One joint design serves all three axes of a camera gimbal; 1,500 are needed a year. Your part holds its bearing, stator and end shield in line.

Heights are from the output face.
- Bearing 12 x 21 x 5 mm, from 1 to 6 mm. The shaft passes out through the face.
- Stator 43.95 mm across, 8 mm high, from 7 mm up.
- End shield with the second bearing: rim 46.14 mm across, resting at 18.5 mm, its top at 23 mm. A set screw at 20.75 mm, at 315°, keeps it from turning.
- A cap with an M47 x 0.75 thread presses the shield home.
- The next link is held to the face by four M2.5 screws at x = ±14.5, y = ±6.5 mm.
- Leads with plugs need a 6.5 mm way out at 135°, 16.7 mm up.

Worst load: 38 N across the axis, 91 mm up, so beyond the cap. Torque 0.4 N m.

Alignment decides this part. The bearing, stator and shield seats and the cap's thread all open towards the same end, so I turn them in one chucking from 6061 bar. Milling from separate set-ups would lose that.

The overhung load puts 38 x (91 - 3.5) / 17.5 = 190 N on the shield's bearing and 38 x (91 - 21) / 17.5 = 152 N on the one at the face. The seat for the latter is 20.99 mm, a light press, and a 1 mm lip with an 18 mm opening holds the outer ring.

The outside is 50 mm across and 27 mm high. That leaves 3 mm of wall round the 44 mm stator seat and 1.5 mm round the thread. A shoulder at 18.5 mm carries the shield's rim.

The floor is 6 mm thick where the link's four screws enter. Two cross holes follow in a jig: 6.5 mm for the leads and 2 mm for the shield's set screw. The part is anodised with seats and threads masked.

The model, in CadQuery:

```python
"""Motor housing."""

import math
import cadquery as cq

HOUSING_D, HOUSING_H, SHIELD_Z, CAP_Z = 50, 27, 18.5, 23
SEAT_6801 = 20.99
SHIELD_KEY = (315, 2.25)
PLUG_WAY = 6.5  # every cable way passes a four-way plug of 1.2 pitch
HOUSING_BOLTS = [(x, y) for x in (-14.5, 14.5) for y in (-6.5, 6.5)]
HOUSING_LEAD = 135
LEAD_Z = 16.7
LEAD_BUSH = PLUG_WAY


def polar(radius, angle):
    return radius * math.cos(math.radians(angle)), radius * math.sin(math.radians(angle))


def facing(angle, z):
    """A workplane on the housing's outside, looking outward."""
    return cq.Workplane(cq.Plane(origin=(*polar(HOUSING_D / 2, angle), z), normal=(*polar(1, angle), 0)))


HOUSING_OUT = [(HOUSING_D / 2 - 0.5, 0), (HOUSING_D / 2, 0.5), (HOUSING_D / 2, HOUSING_H - 0.3), (HOUSING_D / 2 - 0.3, HOUSING_H)]
HOUSING_IN = [(9, 0), (9, 1), (SEAT_6801 / 2, 1), (SEAT_6801 / 2, 5.7), (10.8, 6), (20.5, 6), (20.5, 7), (22, 7), (22, SHIELD_Z - 0.3), (22.3, SHIELD_Z), (23.1, SHIELD_Z), (23.1, CAP_Z - 0.5), (23.5, CAP_Z - 0.5), (23.5, HOUSING_H)]  # 6801 seat, stator seat, M47 x 0.75

key_angle, key_z = SHIELD_KEY

bolts = cq.Workplane("XY").pushPoints(HOUSING_BOLTS).circle(1.25).extrude(6)
lead = facing(HOUSING_LEAD, LEAD_Z).circle(LEAD_BUSH / 2).extrude(4, both=True)
shield_key = facing(key_angle, SHIELD_Z + key_z).circle(1).extrude(3, both=True)

housing = (
    cq.Workplane("XZ")
    .polyline(HOUSING_OUT + HOUSING_IN[::-1])
    .close()
    .revolve(360, (0, 0), (0, 1))
    .cut(bolts)
    .cut(lead)
    .cut(shield_key)
)

result = housing
```
